A pocket ruler rolls on two brass rollers that must always turn together, or its lines won't stay parallel. This part joins them. Distances are from the middle of its length.

- It turns in two plastic bearings of 3.1 mm bore, centred at ±35 mm. Each is in a rib of the housing, 2 mm thick at its root.
- Each roller has a blind 3.0 mm bore, open at ±36.1 mm and with its floor at ±46.1 mm. The part must reach both floors, since that sets the end float.
- From 36.1 to 40.6 mm the bore runs through a thin hub with a 0.75 mm wall. Beyond that the roller is 14 mm across.
- The rollers go on once, by a straight push, and must not slip or come off.
- A hand may lean with 100 N on the housing, anywhere from one roller to the other. The tread centres are at ±45.6 mm.
- Indoor use, handled daily; 50,000 a year.

The bores call for 3 mm, which is a stock size of bright rod, so the outside needs no turning or grinding. 303 stainless resists damp hands and machines easily. With 100 N over one roller, the lever to the bearing is 10.6 mm: 1,060 N·mm / 2.65 mm³ = 400 MPa. That just reaches the cold-drawn rod's yield, so it is to be tested.

The length is 2 × 46.1 = 92.2 mm, faced at both ends because it sets the end float.

A straight knurl, 3.08 mm across and 2 mm long, grips each roller. It lies 3 to 5 mm from the end, so after cutting through the thin hub it rests at 41.1 to 43.1 mm, in the thick part. The plain 3 mm ahead of it pilots the rod into the bore before the knurl starts to cut, and a 0.5 mm chamfer helps it enter.

The part in OpenSCAD (millimetres):

```openscad
// Axle.

$fn = 96;

RIB_X = 35;
RIB_T = 2;
AXLE_D = 3;
AXLE_CHAMFER = 0.5;
// a straight knurl behind each plain end grips the roller
KNURL_D = 3.08;
KNURL_L = 2;
PILOT_L = 3;
BORE_DEPTH = 10;  // blind: each roller is pressed on until the axle bottoms
END_FLOAT = 0.1;  // between each hub and the root of its rib
HUB_X = RIB_X + RIB_T / 2 + END_FLOAT;
AXLE_L = 2 * (HUB_X + BORE_DEPTH);

module axle() {
    hull() {
        cylinder(h = AXLE_L, d = AXLE_D - 2 * AXLE_CHAMFER, center = true);
        cylinder(h = AXLE_L - 2 * AXLE_CHAMFER, d = AXLE_D, center = true);
    }
}

module knurls() {
    for (side = [-1, 1])
        translate([0, 0, side * (AXLE_L / 2 - PILOT_L - KNURL_L / 2)])
            cylinder(h = KNURL_L, d = KNURL_D, center = true);
}

union() {
    axle();
    knurls();
}
```
